A robot stands on a welded box pedestal. The box's walls rise from a wider foot plate that is anchored to the floor, and each wall needs two stiffeners against the foot.

Datum: the corner where the wall's outer face meets the foot's top face.
- The wall is steel, 10 mm thick and 517 mm high. The foot is steel, 20 mm thick, and reaches 100 mm out from the wall.
- A fillet weld runs along that corner and must stay unbroken.
- When the robot tips, two anchors 60 mm out from the wall pull on the foot with 10 kN together; the wall's two stiffeners share this.
- Indoors; the finished pedestal is painted.
- 2,400 a year.

Two stiffeners share 10 kN at 60 mm, so each carries 300 N m. I use a flat triangle of 10 mm S235, the wall's own thickness, which welds readily to both plates. It is laser-cut, needs no bending, and is tumbled so that paint holds on its edges.

It runs 85 mm out along the foot, which leaves 15 mm to the foot's edge for the weld round its end, and 180 mm up the wall. A 12 mm corner cut lets the wall's weld pass, so 168 mm bear on the wall. The section there is 10 × 168² / 6 = 47,000 mm³, and the stress 6.4 MPa.

Both tips end in 15 mm flats, because a sharp point would melt away under the weld.

The part in CadQuery (millimetres):

```python
"""Pedestal gusset."""

import cadquery as cq

PEDESTAL_BOX = (660, 10)
GUSSET = (85, 180)

wide, high = GUSSET

result = (
    cq.Workplane("YZ")
    .workplane(offset=-PEDESTAL_BOX[1] / 2)
    .polyline([(12, 0), (wide, 0), (wide, 15), (15, high), (0, high), (0, 12)])
    .close()
    .extrude(PEDESTAL_BOX[1])
)
```
